The beam of a robot's overhanging arm lies on edge, its mounting face upright. Lengths run from the motor end, heights from the mounting face, widths from the centreline. A bracket holds it by M8 bolts 45 mm out, at 45 and 165 mm, and 8 mm dowels on the centreline at 70 and 140. Two size 12 rails, 595 mm long with M3 screws every 25 mm, lie 36 mm out with their middle at 329 mm and their feet 17 mm high. End pieces, 654 mm apart, use M4 screws 45 mm out and 9 high, and 55.5 out and 30 high, with 4 mm dowels 34 out and 8 high. The slider is 99 mm wide up to its wings, which pass 50 mm high. A 19 kg load, 120 mm off the mounting face, travels out to 559 mm and may sag 0.5 mm there from this beam. Users clip accessories along both flanks with M4 nuts. 200 a year.

One section runs the whole 654 mm, so this is a 6063 extrusion, milled only on its underside, ends and rail seats.

On edge, bending is slight: the floor alone gives 16 × 120³/12 = 2.3 × 10⁶ mm⁴ and 0.02 mm of sag. An open channel twists, though. With a 16 mm floor, 22 N·m over the 394 mm beyond the last bolts turns it 2 mrad, or 0.25 mm at the load. A 10 mm floor would give more than the 0.5 mm allowed. Two hollows, 22 × 8 mm, lie near mid-thickness, where they cost little stiffness. Between them stays a 12 mm web for the 8 mm dowels.

The walls stand 48.5 mm high, 1.5 mm under the slider's wings. The rails sit on pads 1 mm above the floor. One lies against a 1.5 mm shoulder; the other has 0.5 mm of slack, to be lined up from the first. The bracket's M8 threads go right through the 18.5 mm under the shoulders. A T-slot in each flank takes the M4 nuts. Further threads in the back suit other brackets.

The model, in CadQuery:

```python
"""Y base."""

import cadquery as cq

UP = (0, 0, 1)
DOWN = (0, 0, -1)
BACK = (0, 1, 0)
FRONT = (0, -1, 0)
SIDES = (1, -1)
LEAD_IN = 0.5
SLIP = 0.02
DIE_RADIUS = 0.5  # corners of all extruded sections
Y_GUIDE = dict(size=12, pitch=25, m=3, shoulder=1.5)
PAD_H, PAD_RIM = 1, 2  # the milled pads under the rails stand out of the floor
SEAT_SLACK = 0.5  # one rail and its blocks lie against their shoulders; the other is lined up from them
SLOT_DEEP = 5.2
SLOT_W = 7.4
Y_LEN, Y_W, Y_WALL_Z, Y_SLOT_Z = 654, 120, 48.5, 15
Y_FLOOR = 16
Y_WALL_X = 51
Y_ROW = 36
Y_RAIL_L = 595
Y_RAIL_MID = 329
Y_BOLT_ROW, Y_BOLTS_Y, Y_PINS_Y = 45, (45, 165), (70, 140)
Y_SPARE_ROW, Y_SPARE_Y, Y_KIT_Y = 35, (229, 354, 454, 604), (529, 579, 629)  # threads in the back, for other brackets
Y_END_SCREWS = [(s * x, z) for s in SIDES for x, z in ((45, 9), (55.5, 30))]
Y_END_PINS = [(s * 34, 8) for s in SIDES]
Y_PAD = Y_FLOOR + PAD_H
Y_SHOULDER_Z = Y_PAD + Y_GUIDE["shoulder"]
COARSE = {3: 0.5, 4: 0.7, 5: 0.8, 6: 1, 8: 1.25}
DRILL_POINT = 0.182  # height of a 140 degree point over its diameter


def hole_form(profile):
    """(radius, z) points, revolved about Z."""
    return cq.Workplane("XZ").polyline(profile).close().revolve(360, (0, 0, 0), (0, 1, 0)).val()


def drilled_end(d, depth, pilot):
    """The pilot hole of diameter d below a hole's full depth, with its drill point."""
    wall = [(d / 2, -depth)]
    if pilot > depth:
        wall.append((d / 2, -pilot))
    return [*wall, (0, -pilot - d * DRILL_POINT)]


def tapped(m, points, into, depth, through=False):
    pitch = COARSE[m]
    floor = [(0, -depth)] if through else drilled_end(round(m - pitch + 0.01, 1), depth, depth + 3 * pitch)
    return hole_form([(0, 0), (m / 2, 0), (m / 2, -depth), *floor]), points, into


def reamed(d, points, into, depth, pilot=None):
    r = d / 2
    floor = drilled_end(round(d - 0.2, 1), depth, pilot or depth + 1)
    return hole_form([(0, 0), (r + LEAD_IN, 0), (r, -LEAD_IN), (r, -depth), *floor]), points, into


def cut_holes(body, table):
    for form, points, into in table.values():
        normal = tuple(-c for c in into)
        tools = [form.moved(cq.Plane(p, (1, 0, 0), normal).location) for p in points]
        body = body.cut(cq.Workplane(obj=cq.Compound.makeCompound(tools)))
    return body


def outline(points):
    """A closed outline as a sketch of its own; a point's third number is its own corner radius."""
    wire = cq.Wire.makePolygon([cq.Vector(p[0], p[1], 0) for p in points], close=True)
    radii = [p[2] if len(p) > 2 else DIE_RADIUS for p in points]
    for size in set(radii) - {0}:
        corners = [cq.Vector(p[0], p[1], 0) for p, r in zip(points, radii) if r == size]
        wire = wire.fillet2D(size, [v for v in wire.Vertices() if any((v.Center() - c).Length < 1e-6 for c in corners)])
    return cq.Sketch().face(wire)


def t_slot(x, z):
    """Slot for M4 nuts (ISO 4032, 7 across flats) in a wall at x, from below to above."""
    side = [(x, 2.2), (x - 1.6, 2.2), (x - 1.6, SLOT_W / 2), (x - SLOT_DEEP, SLOT_W / 2)]
    return [(a, z - b) for a, b in side] + [(a, z + b) for a, b in reversed(side)]


def rail_screws(guide, length):
    count = (length - guide["size"]) // guide["pitch"] + 1
    return [(k - (count - 1) / 2) * guide["pitch"] for k in range(count)]


def rail_seat(guide, row, wall, pad, slack):
    """From a base's wall over shoulder and pad down to its floor."""
    edge, rim, top = row + guide["size"] / 2 + slack, row - guide["size"] / 2 - PAD_RIM, pad + guide["shoulder"]
    return [(wall, top, 1), (edge, top, 0), (edge, pad, 0), (rim, pad, 0), (rim - 2 * PAD_H, pad - PAD_H)]


def y_base_half(slack):
    half = Y_W / 2
    return [
        (half - 7, 0), (half, 6), *t_slot(half, Y_SLOT_Z), (half, 22), (half - 0.5, 23), (half - 0.5, 37), (half, 38), (half - 1.5, Y_WALL_Z, 1),
        (Y_WALL_X, Y_WALL_Z), *rail_seat(Y_GUIDE, Y_ROW, Y_WALL_X, Y_PAD, slack)]


def y_base_section():
    """The left-hand seat has the slack."""
    return outline([*y_base_half(0), *[(-p[0], *p[1:]) for p in reversed(y_base_half(SEAT_SLACK))]])


Y_BASE_HOLES = {
    "rail screws": tapped(Y_GUIDE["m"], [(s * Y_ROW, Y_RAIL_MID + y, Y_PAD) for s in SIDES for y in rail_screws(Y_GUIDE, Y_RAIL_L)], DOWN, 7.5),
    "bracket bolts": tapped(8, [(s * Y_BOLT_ROW, y, 0) for s in SIDES for y in Y_BOLTS_Y], UP, Y_SHOULDER_Z, True),
    "spare": tapped(8, [(s * Y_SPARE_ROW, y, 0) for s in SIDES for y in Y_SPARE_Y], UP, Y_SHOULDER_Z, True),
    "kit screws": tapped(5, [(s * Y_BOLT_ROW, y, 0) for s in SIDES for y in Y_KIT_Y], UP, 10),
    "kit pins": reamed(6, [(0, y, 0) for y in (Y_KIT_Y[0], Y_SPARE_Y[-1])], UP, 8),
    "bracket pins": reamed(8 - SLIP, [(0, y, 0) for y in Y_PINS_Y], UP, 9),
    **{f"end screws, {name}": tapped(4, [(x, y, z) for x, z in Y_END_SCREWS], into, 10) for name, y, into in (("motor", 0, BACK), ("far", Y_LEN, FRONT))},
    **{f"end pins, {name}": reamed(4 - SLIP, [(x, y, z) for x, z in Y_END_PINS], into, 7, pilot=7) for name, y, into in (("motor", 0, BACK), ("far", Y_LEN, FRONT))},
}

chambers = (
    cq.Workplane("XZ")
    .pushPoints([(s * 17, Y_FLOOR / 2) for s in SIDES])
    .rect(22, Y_FLOOR / 2)
    .extrude(-Y_LEN)
    .edges("|Y")
    .fillet(2.5)
)
part = cq.Workplane("XZ").placeSketch(y_base_section()).extrude(-Y_LEN).cut(chambers)

result = cut_holes(part, Y_BASE_HOLES)
```
